Air pressure squeezes the door seal of our plasma cleaner, and the hinges must not get in its way. You design the hinge half on the door. Datum: the upright pin's axis at mid-height, door shut and flat on its flange; the door lies to the right.

- Pin: steel, 4 mm, fixed. Between the cabinet's two knuckles 12.7 mm is free, less two washers of 0.8 mm. Those knuckles reach 4 mm right of the axis; keep what turns between them within 5.5 mm radius.
- Door: its edge is 3.5 mm to the right of the axis and its back 3 mm in front of it, with M4 threads 12 mm to the right of the axis, 11 mm above and below.
- Room: panel 7 mm behind the axis, chamber flange from 21.5 mm to the right.
- Float: from shut, the door must move at least 0.7 mm out and 0.4 mm in, reckoned before paint. The seal stands 0.8 mm proud; both hinge halves are painted, and a coat of 0.08 mm under each shifts the float 0.16 mm outward.

Each hinge takes up to 22 N downward and 19 N sideways. No grease near the chamber. 300 a year.

The hinge has to carry the door and still let it lie flat on its seal. With a round hole, the pin would hold the hinge side at a fixed distance, and the seal would be squeezed unevenly.

So the knuckle has a slot, 4.1 mm wide and 5.2 mm long, square to the door. Its middle lies 0.15 mm behind the axis, which gives the door 0.75 mm outward and 0.45 mm inward before paint, and 0.91 mm and 0.29 mm with it. Sideways there is only 0.1 mm of play, so the door keeps its place. The slot and the knuckle's ends must stay free of paint: a coat on both sides would leave the pin only 3.94 mm, and make the knuckle 11.16 mm long where 11.1 mm is free.

I mill the leaf from C360 brass. It slides on a steel pin without grease, where bare aluminium would tend to gall. The pin touches the slot's flat side along a line 11 mm long, where 19 N give a peak pressure of about 140 MPa; even soft C360 begins to yield in such a contact only at about 200 MPa.

The knuckle is 11 mm long. Beside it the plate widens to 34 mm, starting 5 mm from the axis to clear the cabinet's knuckles, and ends at 19.5 mm, 2 mm short of the flange. It is 4 mm thick, with countersunk screws on the side toward the panel.

The part in CadQuery (millimetres):

```python
"""Door leaf. The pin lies along y through the origin, and runs dry in a slot that lets the door lie flat on its seal."""

import cadquery as cq

CLEARANCE = {2.5: 2.9, 3: 3.4, 4: 4.5, 5: 5.5, 6: 6.6}
SINK = 2.24  # ISO 10642 head, in diameters
FLANGE_T = 10
LEAF_T = 4
KNUCKLE_D = 8
KNUCKLE_L = 11
PIN_D = 4
PIN_SLOT = PIN_D + 0.1
KNUCKLE_ROOM = 10
DOOR_IN, DOOR_OUT = 0.4, 0.7  # the door's float on its pins: with play and the leaves' paint, 0.9 outward for a seal that stands 0.8 proud
HINGE_FLOAT, EYE_Z = DOOR_IN + DOOR_OUT, (DOOR_IN - DOOR_OUT) / 2
PIN_Y = -7
DOOR_LEAF_L, DOOR_LEAF_W, DOOR_LEAF_Z, DOOR_LEAF_SCREW_X, DOOR_LEAF_SCREW_PITCH = 34, 19.5, FLANGE_T + PIN_Y, 12, 22


def down(x, y, z):
    return cq.Workplane(cq.Plane(origin=(x, y, z), xDir=(1, 0, 0), normal=(0, 0, -1)))


def eye(d):
    """A slot along z for the pin's float, as long as the knuckle."""
    return (
        cq.Workplane("XZ", origin=(0, 0, EYE_Z))
        .slot2D(HINGE_FLOAT + d, d, 90)
        .extrude(KNUCKLE_L / 2, both=True)
    )


plate = (
    cq.Workplane("XY")
    .box(DOOR_LEAF_W - KNUCKLE_ROOM / 2, DOOR_LEAF_L, LEAF_T, centered=(False, True, False))
    .translate((KNUCKLE_ROOM / 2, 0, DOOR_LEAF_Z - LEAF_T))
)
arm = (
    cq.Workplane("XY")
    .box(KNUCKLE_ROOM / 2 + 1, KNUCKLE_L, LEAF_T, centered=(False, True, False))
    .translate((0, 0, DOOR_LEAF_Z - LEAF_T))
)

leaf = (
    plate.union(arm)
    .union(eye(KNUCKLE_D))
    .cut(eye(PIN_SLOT))
    .copyWorkplane(down(DOOR_LEAF_SCREW_X, 0, DOOR_LEAF_Z - LEAF_T))
    .pushPoints([(0, -DOOR_LEAF_SCREW_PITCH / 2), (0, DOOR_LEAF_SCREW_PITCH / 2)])
    .cskHole(CLEARANCE[4], SINK * 4, 90)
)

result = leaf
```
